This container swings out on a centrifuge rotor at 5,300 rpm and carries 0.85 kg of racked tubes. Its datum is the middle of its pivot axis, 139 mm from the rotor's axis. It hangs on two fixed journals on that axis, 27 mm across and 13.5 mm long, their ends rounded by 2 mm, on faces 173 mm apart; each takes 55 kN. Their root fillets run 1 mm out from the faces. The rotor's arms form a right-angled corner 127.7 mm inward of the datum (before its 72 mm rounding), which it must clear while swinging from upright to level. It lifts off upward by hand. Inside, it must pass a microplate of 127.76 × 85.48 mm and hold tube tips 67 mm below the axis, with 3 mm or more beneath them for their support. Nothing may hang lower than 87 mm. A later cover needs a sealing bevel and two latch slots on the long sides. Yearly need: 2,400.

Most of the pull comes from the bucket itself, so it must be light and strong: 7075-T6, forged as a cup and milled all over.

The cavity is 135 × 106 mm with side walls of about 6.5 mm. The floor is dished so that, swung level, it follows a ring about the rotor's axis. It lies 79.4 mm below the pivots and is 5.5 mm thick, so the outside stays above the 87 mm limit.

Each end is 18.5 mm thick to hold a 14 mm deep pocket, 27.15 mm across. About 10 mm of journal bears there: 55,000 / (27 × 10) = 204 MPa, against a yield of 503. The pocket's root has a 3 mm radius.

Below each pocket a groove widens to 38 mm and opens at the bottom, so it finds the journal as the bucket is lowered. The rim's corners are bevelled for more room past the arms. The mouth's 15° bevel and the slots, just under 3 mm deep, serve the cover.

The part in CadQuery (millimetres):

```python
"""Bucket."""

import cadquery as cq
from math import radians, sin, tan

PIVOT_R = 139
JOURNAL_D = 27
JOURNAL_L = 13.5
RIM_Z, HALF_L, HALF_W, SIDE_SLOPE = 26, 86, 60, 0.1
END_FLAT, END_R, CORNER_Y, CORNER_R, RIDGE_R = 19.5, 10, 70, 16, 120
ROOM_L, ROOM_W, ROOM_R, MOUTH_H, MOUTH_ANGLE = 67.5, 53.5, 13, 9, 15
FLOOR_AT, FLOOR_R, FLOOR_T, FLOOR_FILLET = 218.4, 70, 5.5, 12
SLANT_Z, SLANT_ANGLE, BEVEL_AT, BEVEL_TURN, HEEL_R = -3, 12.5, 80, 38, 3
GROOVE_W, GROOVE_R = 38, 3
GROOVE_DEPTH, POCKET_D, FLARE = JOURNAL_L + 0.5, JOURNAL_D + 0.15, 10  # pockets and journals run on a dry graphite film
LATCH_W, LATCH_H, LATCH_Z, LATCH_R, LATCH_DEPTH = 18, 8.5, 12, 2.5, 3.5
ENDS = [0, 180]


def rounded(corners, grow=0):
    """A sketch from its corners, (x, y) or (x, y, radius)."""
    face = cq.Face.makeFromWires(cq.Wire.makePolygon([cq.Vector(*corner[:2]) for corner in corners], close=True))
    for x, y, *radius in corners:
        if radius:
            vertex = min(face.Vertices(), key=lambda v: (v.Center() - cq.Vector(x, y)).Length)
            face = face.fillet2D(radius[0], [vertex])
    outline = face.outerWire()
    return cq.Sketch().face(outline.offset2D(grow)[0] if grow else outline)


def quartered(corners, grow=0):
    """A sketch that is symmetric about both axes, from the corners of its first quarter."""
    half = corners + [(-x, y, r) for x, y, r in corners[::-1] if x]
    return rounded(half + [(x, -y, r) for x, y, r in half[::-1] if y], grow)


def bucket_outline():
    return quartered([(HALF_W, 0, RIDGE_R), (HALF_W - SIDE_SLOPE * CORNER_Y, CORNER_Y, CORNER_R), (END_FLAT, HALF_L, END_R)])


def room_outline(grow=0):
    return quartered([(ROOM_W, 0, RIDGE_R), (ROOM_W - SIDE_SLOPE * ROOM_L, ROOM_L, ROOM_R)], grow)


def dish(grow=0):
    """What lies above the bucket's floor: swung out, the floor is part of a ring about the rotor's axis."""
    r, y = FLOOR_R + grow, FLOOR_R - FLOOR_AT
    return (
        cq.Workplane("XY", origin=(0, 0, PIVOT_R))
        .moveTo(-r, y)
        .threePointArc((0, y - r), (r, y))
        .lineTo(r, y + 1.2 * FLOOR_R)
        .lineTo(-r, y + 1.2 * FLOOR_R)
        .close()
        .revolve(180, (0, 0, 0), (1, 0, 0))
    )


def room():
    """The bucket's cavity, which passes an SBS plate on its carrier."""
    return (
        cq.Workplane("XY", origin=(0, 0, RIM_Z))
        .placeSketch(room_outline())
        .extrude(-(RIM_Z + FLOOR_AT - PIVOT_R + 1))
        .intersect(dish())
        .faces("%TORUS")
        .edges()
        .fillet(FLOOR_FILLET)
    )


def groove_outline():
    """Open at the bottom, it narrows to the pocket that hangs on a journal."""
    apex = (JOURNAL_D - POCKET_D) / 2 + POCKET_D / 2 / sin(radians(FLARE))
    half, knee = GROOVE_W / 2, apex - GROOVE_W / 2 / tan(radians(FLARE))
    return rounded([(half, -HALF_L), (half, knee, HALF_W), (0, apex, POCKET_D / 2), (-half, knee, HALF_W), (-half, -HALF_L)])


def turned(body, angle):
    """The body, turned about the bucket's upright axis."""
    return body.rotate((0, 0, 0), (0, 0, 1), angle)


def make_bucket():
    groove = (
        cq.Workplane("XZ", origin=(0, GROOVE_DEPTH - HALF_L, 0))
        .placeSketch(groove_outline())
        .extrude(2 * GROOVE_DEPTH)
        .faces(">Y")
        .edges("not <Z")
        .fillet(GROOVE_R)
    )

    bucket = (
        cq.Workplane("XY", origin=(0, 0, RIM_Z))
        .placeSketch(bucket_outline())
        .extrude(-FLOOR_AT)
        .intersect(dish(FLOOR_T))
    )
    block = cq.Workplane("XY").box(2 * HALF_L, 2 * HALF_L, HALF_W, centered=(True, True, False))
    slant = block.rotate((0, 0, 0), (1, 0, 0), -90 - SLANT_ANGLE).translate((0, HALF_L, SLANT_Z))
    bevel = block.rotate((0, 0, 0), (0, 1, 0), 45).translate((BEVEL_AT, 0, RIM_Z))
    for end in ENDS:
        bucket = bucket.cut(turned(slant, end))
        for side in (-1, 1):
            bucket = bucket.cut(turned(bevel, end + side * BEVEL_TURN))
    bucket = bucket.faces("%TORUS").edges().fillet(HEEL_R)

    mouth = (
        cq.Workplane("XY", origin=(0, 0, RIM_Z))
        .placeSketch(room_outline(MOUTH_H * tan(radians(MOUTH_ANGLE))))
        .extrude(-2 * MOUTH_H, taper=MOUTH_ANGLE)
    )
    bucket = bucket.cut(room()).cut(mouth)

    # Catches for the latches of an aerosol cover
    latch = (
        cq.Workplane("YZ", origin=(HALF_W, 0, LATCH_Z))
        .rect(LATCH_W, LATCH_H)
        .extrude(-LATCH_DEPTH)
        .edges("|X")
        .fillet(LATCH_R)
    )
    for end in ENDS:
        bucket = bucket.cut(turned(groove, end)).cut(turned(latch, end))
    return bucket


result = make_bucket()
```
